This is the water end of a three-plunger pump: 138 bar, recirculated water, fed at 2 to 3 bar. It bolts to the crankcase with eight M16 screws at 45 and 135 mm either side of centre, 42.5 mm above and below the plunger axes. The plungers are 50 mm across at 90 mm pitch and come 62 mm past the joint. Round each sits a seal carrier with an 82 mm head 20 mm long, and a 63 mm spring space that ends 30 mm past the joint. Each cylinder has two valve units of 60 mm diameter and 86 mm height, one on the other, under a 13 mm plug and a common top cover with eight M16 screws. A screw with an M24 x 1.5 body reaches each lower valve from below. A G1/2 priming plug enters each pumping chamber from the side away from the crankcase, 18 mm above the plunger axis. Hoses join at either end: G1, and G2 in a 66 mm sleeve. 400 a year.

The galleries and chambers cross inside, which suits a cored casting. Ductile iron carries the pressure, and 25 µm of nickel inside and out keeps the water off it. Bores where O-rings seal are cut 0.05 mm over for the plating.

Each cylinder has one 60 mm bore, open at the top and ending on a shoulder over a 42 mm throat, so both valve units drop in from above. Its axis is 93 mm from the joint, which leaves the plunger about 1 mm from the lower unit.

Round the valves the bore widens to 72 mm chambers. The 18 mm between neighbours see 13.8 x 72 / 18 = 55 MPa on average, and more at the outlet gallery.

The inlet gallery, 52 mm across, runs under the valves and the 30 mm outlet gallery past the upper ones, both from end to end. The outlets are tapped G1, and the inlets are bored for the sleeves.

CAD program (CadQuery, mm):

```python
"""Manifold.

The origin is where the middle valve axis meets the middle plunger axis: x runs toward the crankcase, whose joint is at x = 93, y along the row of cylinders, z up.
Only CASE_FRONT, VALVE_X and CARRIER_X count from the pump's crank axis.
"""

import math
import cadquery as cq

M16 = (16, 2, 14)
M24F = (24, 1.5, 22.5)
G12 = (20.955, 1.814, 19)
G1 = (33.249, 2.309, 30.5)
CLEARANCE, SPOT_FACE = {M16: 17.5}, {M16: 26, G12: 28}
TAP_DEPTH = {M16: 30, M24F: 22}
STOCK, DRAFT = 3, 2  # on castings
PLATING = 0.025  # electroless nickel, inside the head too: the bores in which O-rings seal are cut larger by it
RING_GROOVE = {1.5: (2, 1.15), 2: (2.65, 1.6), 3: (5.5, 2.4)}  # O-ring cord: width and depth of its groove
LEAD_IN = 1.5  # at 30 degrees, where seals and bearings enter a bore
PITCH = 90
CYLINDERS = [-PITCH, 0, PITCH]
CASE_FRONT = -370
NECK_HALF = 157
FLANGE_H = 62
VALVE_X, HEAD_FACE, HEAD_HALF, HEAD_TOP, HEAD_BELLY = -463, 49, 160, 131, -122
HEAD_BACK = CASE_FRONT - VALVE_X
BOLT_ROWS = [PITCH * (k - 1.5) for k in range(4)]
HEAD_BOLT_Z = 42.5
HEAD_BOLT_SEAT = 41
TOP_BOLT_X = 36
HEAD_BOLTS = [(y, z) for z in (HEAD_BOLT_Z, -HEAD_BOLT_Z) for y in BOLT_ROWS]
TOP_BOLTS = [(x, y) for x in (-TOP_BOLT_X, TOP_BOLT_X) for y in BOLT_ROWS]
TOP_BOSS_R, FOOT_Z = 21, -114
PORT_Y, OUTLET_Z, INLET_Z, OUTLET_BOSS_D, INLET_BOSS_D = 168, 95, -84, 48, 76
PORT_BOSS = [(0, 124), (20, 116), (29, 95), (28, 66), (19, 30), (8, 0), (19, -28), (34, -58), (39.5, -84), (28, -112), (0, -123.5)]
OUTLET_D, INLET_D, PORT_DEPTH, OUTLET_DRILLED = 30, 52, 22, 50
SLEEVE_D = 66
SLEEVE_L = 21
SLEEVE_Y = 165
SLEEVE_SPOT, SLEEVE_RING = 82, (SLEEVE_D + 2 * RING_GROOVE[2][0], RING_GROOVE[2][1])  # an O-ring under the collar seals the seam
SLEEVE_DEPTH = SLEEVE_L + 0.5  # only the collar seats
PRIMER_Z, PRIMER_SEAT, PRIMER_THREAD = 18, 53, 24
VALVE_BORE, CHAMBER_D, THROAT_D, PLUNGER_BORE = 60, 72, 42, 56
SEAT_Z = -54
SEAT_H = 19
CAGE_H = 67
VALVE_LEVELS = [SEAT_Z + SEAT_H, SEAT_Z + 2 * SEAT_H + CAGE_H]
PLUG_Z = VALVE_LEVELS[1] + CAGE_H
CARRIER_X = -318
CARRIER_HEAD_D = 82
CARRIER_HEAD_L = 20
PACKING_D = 63
CARRIER_STEP = CARRIER_X - CASE_FRONT
CARRIER_SEAT = CARRIER_HEAD_L + 0.2
STACK, SUPPORT_L, BACKUP_L, PACKING_L, HEAD_RING_L = 16, 6, 2, 15, 8  # from the carrier's tail
PACKING_SPRING = (62, 5.5, 35)  # coiled within 0.3 across, since it swells in its bore as it is compressed; it holds the stack against the flushing water
SPRING_AT = STACK + SUPPORT_L + BACKUP_L + PACKING_L + HEAD_RING_L
SPRING_DEPTH = SPRING_AT + PACKING_SPRING[2] - CARRIER_STEP
LIFTER_Z = -126
LIFTER_RECESS = (29.4, 1)


def polar(r, angle, x=0):
    return x + r * math.cos(math.radians(angle)), r * math.sin(math.radians(angle))


def slope(height, angle=DRAFT):
    return height * math.tan(math.radians(angle))


IN_LINE = [(y, 0) for y in CYLINDERS]
X, Y, Z = cq.Vector(1, 0, 0), cq.Vector(0, 1, 0), cq.Vector(0, 0, 1)
HEAD_BACK_FACE, HEAD_FRONT_FACE = cq.Plane(X * HEAD_BACK, Y, X), cq.Plane(X * -HEAD_FACE, Y * -1, X * -1)
HEAD_TOP_FACE, HEAD_BOTTOM_FACE = cq.Plane(Z * HEAD_TOP, Y, Z), cq.Plane(Z * LIFTER_Z, Y, Z * -1)
PORT_FACES = [cq.Plane(Y * -PORT_Y, Z, Y * -1), cq.Plane(Y * PORT_Y, Z, Y)]
TOP_HOLES, PRIMER_HOLES = [(y, x) for x, y in TOP_BOLTS], [(y, PRIMER_Z) for y in CYLINDERS]


def at(points, shape, face="XY"):
    """Copies of a shape at points of a face."""
    return cq.Workplane(face).pushPoints(points).eachpoint(lambda loc: shape.moved(loc), True)


def trimmed(body, *planes):
    """What is left of a body behind the planes."""
    for plane in planes:
        body = body.cut(cq.Workplane(plane).rect(900, 900).extrude(300))
    return body


def holes(body, face, points, d, depth, above=10):
    """Plain holes in a body."""
    return body.cut(cq.Workplane(face).workplane(offset=-depth).pushPoints(points).circle(d / 2).extrude(depth + above))


def tapped(body, face, points, thread, depth=None, drilled=None):
    """Tapped holes, drilled three pitches deeper unless told otherwise."""
    depth = depth or TAP_DEPTH[thread]
    body = holes(body, face, points, thread[0], depth)
    return holes(body, face, points, thread[2], drilled or depth + 3 * thread[1])


def lead_in(body, face, points, d):
    cone = cq.Solid.makeCone(d / 2, d / 2 + slope(LEAD_IN, 30), LEAD_IN, cq.Vector(0, 0, -LEAD_IN))
    return body.cut(at(points, cone, face))


def egg(r0, r1, apart, origin):
    """Two circles and their tangents: r0 at the origin, r1 along -x."""
    lean = 90 + math.degrees(math.asin((r0 - r1) / apart))
    return (
        cq.Workplane("XY", origin=origin)
        .moveTo(*polar(r0, -lean))
        .threePointArc((r0, 0), polar(r0, lean))
        .lineTo(*polar(r1, lean, -apart))
        .threePointArc((-apart - r1, 0), polar(r1, -lean, -apart))
        .close()
        .val()
    )


def boss(r, height, draft=DRAFT):
    """A drafted boss that hangs from its top face at z = 0."""
    return cq.Solid.makeCone(r + slope(height, draft), r, height, cq.Vector(0, 0, -height))


def spindle_shape(*points):
    """A smooth body about z, through (r, z)."""
    return (
        cq.Workplane("XZ")
        .spline(points)
        .lineTo(0, points[-1][1])
        .lineTo(0, points[0][1])
        .close()
        .revolve(360, (0, 0, 0), (0, 1, 0))
        .val()
    )


def head_casting():
    """The manifold's outside as cast; it parts through the valve axes."""
    back, top = HEAD_BACK + STOCK, HEAD_TOP + STOCK

    port_boss = (
        cq.Workplane("XZ", origin=(0, 150, 0))
        .spline(PORT_BOSS + [(-x, z) for x, z in PORT_BOSS[-2:0:-1]], periodic=True)
        .close()
        .extrude(-20)
    )
    port_boss = trimmed(port_boss, *[cq.Plane(Y * (PORT_Y - 1.5), Z, (s * slope(1, 4), 1, 0)) for s in (-1, 1)])

    foot = cq.Solid.makeLoft([egg(r + 3, r, TOP_BOLT_X - 3, (-3, BOLT_ROWS[2], z)) for z, r in ((FOOT_Z - 3, 25), (-60, 12))])
    foot = trimmed(cq.Workplane(obj=foot), cq.Plane((-TOP_BOLT_X, 0, FOOT_Z), Y, (-slope(1), 0, -1)), "YZ")

    belly_x, belly_z = polar(HEAD_FACE, -45)
    head = (
        cq.Workplane("XZ")
        .moveTo(0, HEAD_BELLY)
        .threePointArc((belly_x, belly_z - 73), (HEAD_FACE, -73))
        .lineTo(HEAD_FACE, -FLANGE_H - 2)
        .lineTo(back, -FLANGE_H)
        .lineTo(back, FLANGE_H)
        .lineTo(HEAD_FACE, FLANGE_H + 2)
        .lineTo(HEAD_FACE, top)
        .lineTo(0, top + slope(HEAD_FACE))
        .lineTo(-HEAD_FACE, top)
        .lineTo(-HEAD_FACE, -67)
        .tangentArcPoint((0, HEAD_BELLY), relative=False)
        .close()
        .extrude(-HEAD_HALF - 1)
        .edges("|Y")
        .filter(lambda e: abs(e.Center().x - HEAD_FACE) < 0.1 and abs(abs(e.Center().z) - FLANGE_H - 2) < 0.1)
        .fillet(5)
    )
    head = trimmed(head, *[cq.Plane(Y * HEAD_HALF, Z, (s * slope(1), 1, 0)) for s in (-1, 1)])
    head = head.edges().filter(lambda e: e.Center().y > 150 and e.Center().x < -10 and e.Center().z < HEAD_TOP).fillet(11)
    head = head.edges().filter(lambda e: e.Center().y > 150 and 10 < e.Center().x < HEAD_BACK and e.Center().z < HEAD_TOP).fillet(4)

    top_boss = spindle_shape((TOP_BOSS_R - 0.3, top - 0.3), (TOP_BOSS_R - 0.6, 120), (17.5, 96), (10.5, 72))
    head = head.union(at([(x, y) for x, y in TOP_BOLTS if y > 0], top_boss))
    swelling = spindle_shape((27.5, 97), (34, 56), (37.5, 8), (34, -40), (26, -80))
    head = head.union(at([(-20, y) for y in CYLINDERS[1:]], swelling))  # swellings over the pumping chambers
    head = head.union(port_boss).union(foot)
    for z, d in ((OUTLET_Z, OUTLET_BOSS_D), (INLET_Z, INLET_BOSS_D)):
        head = head.union(at([(0, 0)], boss(d / 2, 16), cq.Plane((0, PORT_Y + STOCK + 1, z), X, Y)))
    head = head.union(at(IN_LINE[1:], boss(19, 17), cq.Plane(Z * (LIFTER_Z - STOCK - 1), Y, Z * -1)))
    for s in (-1, 1):
        head = trimmed(
            head,
            cq.Plane(Y * (PORT_Y + STOCK), Z, (s * slope(1), 1, 0)),
            cq.Plane(Z * (LIFTER_Z - STOCK), Y, (s * slope(1), 0, -1)),
        )

    bead = []
    for x, half, high in ((5, HEAD_HALF + 3, 7), (back - 1, NECK_HALF + 2.5, 4.5)):  # the bead runs on from the crankcase
        points = [(half - 9, -high), (half - 3, -high), (half, -2), (half, 2), (half - 3, high), (half - 9, high)]
        bead.append(cq.Wire.makePolygon([cq.Vector(x, y, z) for y, z in points], close=True))
    head = head.union(cq.Workplane(obj=cq.Solid.makeLoft(bead)))
    return trimmed(head, "XZ").mirror("XZ", union=True)


def head_core():
    """Galleries, valve bores and pumping chambers."""
    bore, chamber = VALVE_BORE / 2 - STOCK, CHAMBER_D / 2
    low, high = VALVE_LEVELS
    valve_bore = (
        cq.Workplane("XZ")
        .polyline([(0, INLET_Z), (THROAT_D / 2, INLET_Z), (THROAT_D / 2, SEAT_Z + STOCK), (bore, SEAT_Z + STOCK), (bore, low + 1), (chamber, low + 10), (chamber, high - SEAT_H - 10), (bore, high - SEAT_H - 1),
                   (bore, high + 1), (chamber, high + 10), (chamber, PLUG_Z - 6), (bore, PLUG_Z + 3), (bore, HEAD_TOP + 40), (0, HEAD_TOP + 40)])
        .close()
        .revolve(360, (0, 0, 0), (0, 1, 0))
        .val()
    )
    inlet = cq.Workplane("XZ", origin=(0, 0, INLET_Z)).circle(INLET_D / 2).extrude(PORT_Y + 40, both=True)
    outlet = cq.Workplane("XZ", origin=(0, 0, OUTLET_Z)).circle(OUTLET_D / 2 - 2).extrude(PORT_Y + 40, both=True)
    # full size between the cylinders; its ends are drilled
    gallery = cq.Workplane("XZ", origin=(0, 0, OUTLET_Z)).circle(OUTLET_D / 2).extrude(PITCH, both=True)
    plungers = cq.Workplane("YZ").pushPoints(IN_LINE).circle(PLUNGER_BORE / 2).extrude(HEAD_BACK + 40)
    return inlet.union(at([(0, y) for y in CYLINDERS], valve_bore)).union(outlet).union(gallery).union(plungers)


head = head_casting().cut(head_core())
head = trimmed(head, HEAD_BACK_FACE, HEAD_TOP_FACE, HEAD_BOTTOM_FACE, *PORT_FACES)
head = holes(head, HEAD_TOP_FACE, IN_LINE, VALVE_BORE + 2 * PLATING, HEAD_TOP - SEAT_Z)
head = lead_in(head, HEAD_TOP_FACE, IN_LINE, VALVE_BORE + 2 * PLATING)
head = tapped(head, HEAD_TOP_FACE, TOP_HOLES, M16)
head = holes(head, HEAD_BACK_FACE, IN_LINE, CARRIER_HEAD_D + 2 * PLATING, CARRIER_SEAT)
head = lead_in(head, HEAD_BACK_FACE, IN_LINE, CARRIER_HEAD_D + 2 * PLATING)
head = holes(head, HEAD_BACK_FACE, IN_LINE, PACKING_D, SPRING_DEPTH)
head = holes(head, HEAD_BACK_FACE, HEAD_BOLTS, CLEARANCE[M16], HEAD_BACK + HEAD_FACE + 1)
head = holes(head, HEAD_FRONT_FACE, HEAD_BOLTS, SPOT_FACE[M16], HEAD_FACE - HEAD_BOLT_SEAT)
primer = cq.Plane(X * -PRIMER_SEAT, Y * -1, X * -1)
head = holes(head, primer, PRIMER_HOLES, SPOT_FACE[G12], 0)
head = holes(head, primer, PRIMER_HOLES, G12[0], PRIMER_THREAD)
head = holes(head, HEAD_BOTTOM_FACE, IN_LINE, M24F[0], TAP_DEPTH[M24F])
head = holes(head, HEAD_BOTTOM_FACE, IN_LINE, *LIFTER_RECESS)
for face in PORT_FACES:
    head = tapped(head, face, [(OUTLET_Z, 0)], G1, PORT_DEPTH, OUTLET_DRILLED)  # G1 outlet
    for d, depth in ((SLEEVE_SPOT, 0), SLEEVE_RING, (SLEEVE_D, SLEEVE_DEPTH)):
        head = holes(head, face, [(INLET_Z, 0)], d, PORT_Y - SLEEVE_Y + depth)

result = head
```
